The fingers of a prosthetic hand swing on this axle between two side plates.

Datum: the outer face of the first plate.

- First plate: 2.66 mm thick, with a 6 mm reamed hole. The glove lies over whatever stands outside it.
- Finger bush: 6 mm bore, from 3.9 to 31.3 mm. It swings about 40 degrees.
- Second plate: from 31.4 to 34.06 mm, with a 3.5 mm hole. The axle sets the distance between the plates.
- Beyond it a second axle with an M3 thread, 7.5 mm deep and counterbored 3.2 mm wide for the first 1 mm, is screwed on and clamps the second plate. Its seat is 7 mm across flats. It carries two more fingers, with up to 75 N at 21 mm from the plate.
- Load on the bush: up to 950 N across the axle, when the hand is forced open.
- The axle must not turn while the second one is tightened.
- 600 a year.

Bending settles the material. If all 950 N sat in the middle of the 28.7 mm span, the moment would be 950 × 28.7 / 4 = 6.8 N m, or 330 MPa in a 5.95 mm shaft. Quenched and tempered 42CrMo4 takes that with a good margin.

The axle is turned in steps. A domed head, 10.5 mm wide and 3 mm high, rests on the first plate and is smooth under the glove. The neck behind it is knurled and 6.06 mm wide, pressed into the 6 mm hole, so the axle stays still when the outer one is tightened.

The 5.95 mm journal ends in a shoulder at 31.4 mm. The second plate is clamped against it, which fixes the spacing.

An M3 stud reaches 6 mm past that plate. The outer fingers tip the second axle with 75 × 21 = 1.6 N m, which pulls about 460 N on the stud, some 100 MPa at its root. The stud's plain start lies in the counterbore, so the joint seats on the plate.

The model, in CadQuery:

```python
"""Knuckle axle."""

from math import asin, cos, sin
import cadquery as cq

PLATE_T = 2.66
RUN = 0.03
BUSH_RUN = 0.05
M3 = 3
INDEX_EAR_Z, MOTOR_FACE_Z = -21.2, 10.2
INDEX_PLATE_Z, MOTOR_PLATE_Z = INDEX_EAR_Z - PLATE_T, MOTOR_FACE_Z - PLATE_T
AXLE_D = 6
AXLE_END_D = 3.5
NECK_D = AXLE_D + 0.06
NECK_L = 2.5
DOME_D = 10.5
DOME_H = 3
DOME_RIM = 0.6
STUD_L = 6
EDGE = 0.2

# steps (radius, up to z)
neck_r, neck_z = NECK_D / 2, NECK_L
axle_r, axle_z = (AXLE_D - BUSH_RUN) / 2, MOTOR_PLATE_Z - INDEX_PLATE_Z  # its shoulder bears on 14.6 mm2
end_r, end_z = (AXLE_END_D - RUN) / 2, MOTOR_FACE_Z - 0.4 - INDEX_PLATE_Z
stud_r, stud_z = M3 / 2, MOTOR_FACE_Z + STUD_L - INDEX_PLATE_Z

sag, half = DOME_H - DOME_RIM, DOME_D / 2
ball = (half ** 2 + sag ** 2) / (2 * sag)
mid = asin(half / ball) / 2

# The half section of a pin under a domed head.
result = (
    cq.Workplane("XZ")
    .moveTo(0, -DOME_H)
    .threePointArc((ball * sin(mid), ball - DOME_H - ball * cos(mid)), (half, -DOME_RIM))
    .lineTo(half, 0)
    .lineTo(neck_r, 0)
    .lineTo(neck_r, neck_z)
    .lineTo(axle_r, neck_z)
    .lineTo(axle_r, axle_z - EDGE)
    .lineTo(axle_r - EDGE, axle_z)
    .lineTo(end_r, axle_z)
    .lineTo(end_r, end_z)
    .lineTo(stud_r, end_z)
    .lineTo(stud_r, stud_z - EDGE)
    .lineTo(stud_r - EDGE, stud_z)
    .lineTo(0, stud_z)
    .close()
    .revolve(360, (0, 0, 0), (0, 1, 0))
)
```
